- Top of a drone motor's turning bell. It joins a steel ring with 14 magnets to the shaft, and the propeller stands on it.
- Heights in mm from the motor's foot.
- Steel ring: bore 46.6, outside 50.5, top face at 27.5.
- Magnets inside the ring: evenly spaced, top at 24.5, 7.48 across their corners. They need to be placed without a gauge.
- Stator inside them: 42 across, up to 24.5; its winding reaches 27.5.
- Shaft: ground seat of 7.025 from 29 to 34.5, with an 8.5 collar below 29.
- Propeller hub: 20 across, standing at 35.
- 1.2 N m at 9,480 rpm. Hot air from the winding leaves through this part.
- 1,800 a year, in dusty air.

Balance at 9,480 rpm depends on the ring and the shaft sharing an axis, so the spigot and the shaft's bore are turned in one chucking, from 6061 bar.

The spigot is 46.68 mm, a press of 0.08 mm in the ring. Inside it is 43.6 mm, which leaves 0.8 mm to the stator and 1.5 mm of wall. The underside at 29 mm clears the winding by 1.5 mm.

The spigot's rim has 14 milled notches, 7.6 mm wide and 2 mm deep. Each magnet stands in one, which sets both its spacing and its height.

Six spokes, 4 mm wide, leave large windows for the air. At a radius of 12 mm, 1.2 N m is 17 N a spoke, which bends it with less than 20 MPa. The top falls from the 20 mm propeller seat toward a bevelled rim, so metal is thickest round the shaft. The corner inside the cap takes balancing putty.

The model, in build123d:

```python
"""Bell cap. The finished bell is balanced to 0.5 g mm with putty in the corner of this cap."""

from build123d import *

BELL_D = 50.5
STATOR_H = 14
STATOR_Z = 10.5
MAGNETS = 14
NOTCH_W, NOTCH_DEEP = 7.6, 2  # each magnet stands in a notch of the cap's rim
RING_BORE, RING_Z, RING_H = 46.6, 10, 17.5  # the ring's wall carries the flux from magnet to magnet
CAP_Z, CAP_SHOULDER = STATOR_Z + STATOR_H - NOTCH_DEEP, RING_Z + RING_H
CAP_SPIGOT_D, CAP_ROOM_D, CAP_UNDER, CAP_RIM, CAP_DISH, CAP_BEVEL = RING_BORE + 0.08, RING_BORE - 3, 29, 31.5, 33.5, 1.2
CAP_SPOKES, CAP_SPOKE_W, CAP_WINDOW_R = 6, 4, (12, 21)
PROP_Z, PROP_SEAT_D, CAP_BORE = 35, 20, 7
LEAD_IN = 0.3


def spoke_window(radii, spokes, spoke_w, corner):
    """The opening between two spokes, about +x."""
    with BuildSketch(mode=Mode.PRIVATE) as sketch:
        Circle(radii[1])
        Circle(radii[0], mode=Mode.SUBTRACT)
        with PolarLocations(0, spokes, start_angle=180 / spokes):
            Rectangle(radii[1] + 1, spoke_w, align=(Align.MIN, Align.CENTER), mode=Mode.SUBTRACT)
        fillet(sketch.faces().sort_by(Axis.X)[-1].vertices(), corner)
    return sketch.faces().sort_by(Axis.X)[-1]


def turned(profile):
    """The section of a turned piece from points (radius, z)."""
    with BuildSketch(Plane.XZ, mode=Mode.PRIVATE) as sketch:
        Polygon(*profile, align=None)
    return sketch.sketch


CAP_TOP = [(PROP_SEAT_D / 2, PROP_Z), (PROP_SEAT_D / 2, CAP_DISH), (BELL_D / 2 - CAP_BEVEL, CAP_RIM), (BELL_D / 2, CAP_RIM - CAP_BEVEL)]
CAP_SPIGOT = [(CAP_SPIGOT_D / 2 - LEAD_IN, CAP_Z), (CAP_SPIGOT_D / 2, CAP_Z + 2 * LEAD_IN), (CAP_SPIGOT_D / 2, CAP_SHOULDER), (BELL_D / 2, CAP_SHOULDER)]
CAP_ROOM = [(CAP_ROOM_D / 2, CAP_Z), (CAP_ROOM_D / 2, CAP_UNDER), (CAP_BORE / 2 + LEAD_IN, CAP_UNDER), (CAP_BORE / 2, CAP_UNDER + LEAD_IN), (CAP_BORE / 2, PROP_Z)]


def cap_window():
    return spoke_window(CAP_WINDOW_R, CAP_SPOKES, CAP_SPOKE_W, 2.5)


with BuildPart() as part:
    revolve(turned([*CAP_TOP, *reversed(CAP_SPIGOT), *CAP_ROOM]), Axis.Z)
    with BuildSketch(Plane.XY.offset(CAP_UNDER)):
        with PolarLocations(0, CAP_SPOKES):
            add(cap_window())
    extrude(amount=PROP_Z - CAP_UNDER, mode=Mode.SUBTRACT)
    with BuildSketch(Plane.XY.offset(CAP_Z)):
        with PolarLocations(CAP_ROOM_D / 2, MAGNETS):
            Rectangle(4, NOTCH_W)
    extrude(amount=NOTCH_DEEP, mode=Mode.SUBTRACT)

result = part.part
```
